When a cook pushes a wok home, its shafts must find their drives at whatever angle they stand. Design the sliding link between one drive shaft and one wok shaft.

Measure y along the shafts from the outside of the machine's front panel. The wok shaft is 11.96 mm, ends at y 236 and carries a 5 mm cross pin at y 231, set 1.5 mm off centre. The drive shaft is 11.9 mm, starts at y 252 and carries a 4 mm cross pin at y 258. Both pins are 20 mm long. A spring of 10 mm diameter and 13 mm fitted length pushes the link toward the wok from the drive shaft's end.

It passes 5 N m, 10 in a jam, and must engage at one angle only. The shafts may be half a millimetre out of line. The bush's flange ends at y 226. Steam reaches it. Four per machine, 1,600 a year.

The link is a sleeve that slides on the drive shaft, turned from 303 bar and then slotted on the mill. It is 20 mm in diameter, so the pins end flush, and 39 mm long from y 227.

If the angles don't match, the wok's pin pushes the sleeve back. The pin's rear edge is at y 233.5, so that takes 6.5 mm; long slots over the drive pin allow 7. Within one turn the spring snaps the sleeve over the pin. Its notch is 6 mm wide and 1.5 mm off centre like the pin, so it fits at one angle.

The front bore is 13.2 mm, which lets the wok shaft sit 0.6 mm off line. The rear bore, 12 mm, guides on the drive shaft. A 2 mm web between them takes the spring.

At 10 N m each slot wall bears 10 / 0.016 = 625 N on 4 × 4 mm, or 39 MPa.

CAD program (build123d, mm):

```python
"""Coupling socket. Its front end, at y 227, lies at z = 0, and z runs along y toward the drive shaft."""

from build123d import *

JOURNAL = 12
DOG_Y = 231
DOG_D, DOG_OFFSET = 5, 1.5  # pin and notch lie off centre, and couple at one angle only
SOCKET_Y, SOCKET_D, SOCKET_L, SOCKET_MOUTH, SOCKET_WEB, SOCKET_TRAVEL, SOCKET_SLOT, SOCKET_NOTCH = 227, 20, 39, 10, 2, 7, 4.2, DOG_D + 1
DRIVE_PIN_Y = 258
TRACK = 11.9


def turned(*profile, mode=Mode.ADD):
    """Revolves (diameter, z) corners about z."""
    with BuildSketch(Plane.XZ) as section:
        Polygon(*[(d / 2, z) for d, z in profile], align=None)
    revolve(section.sketch, Axis.Z, mode=mode)


def block(x0, x1, y0, y1, z0, z1, mode=Mode.ADD):
    with Locations(((x0 + x1) / 2, (y0 + y1) / 2, (z0 + z1) / 2)):
        Box(x1 - x0, y1 - y0, z1 - z0, mode=mode)


SOCKET_SLOTS = (DRIVE_PIN_Y - SOCKET_Y - SOCKET_TRAVEL, DRIVE_PIN_Y - SOCKET_Y - 0.1)  # centres of the slots' ends
SOCKET_FORK, SOCKET_BORES = DOG_Y - SOCKET_Y + DOG_D / 2 + 0.5, (JOURNAL + 1.2, TRACK + 0.1)

mouth, bore = SOCKET_BORES
with BuildPart() as socket:
    turned((mouth + 2, 0), (SOCKET_D - 1, 0), (SOCKET_D, 0.5), (SOCKET_D, SOCKET_L - 0.5), (SOCKET_D - 1, SOCKET_L), (bore + 1, SOCKET_L), (bore, SOCKET_L - 0.5),
           (bore, SOCKET_MOUTH + SOCKET_WEB), (0, SOCKET_MOUTH + SOCKET_WEB), (0, SOCKET_MOUTH), (mouth, SOCKET_MOUTH), (mouth, 1))
    block(-SOCKET_D, SOCKET_D, DOG_OFFSET - SOCKET_NOTCH / 2, DOG_OFFSET + SOCKET_NOTCH / 2, 0, SOCKET_FORK, Mode.SUBTRACT)  # takes both ends of the dog pin
    with BuildSketch(Plane.YZ):
        with Locations((0, sum(SOCKET_SLOTS) / 2)):
            SlotCenterToCenter(SOCKET_SLOTS[1] - SOCKET_SLOTS[0], SOCKET_SLOT, rotation=90)
    extrude(amount=SOCKET_D, both=True, mode=Mode.SUBTRACT)

result = socket.part
```
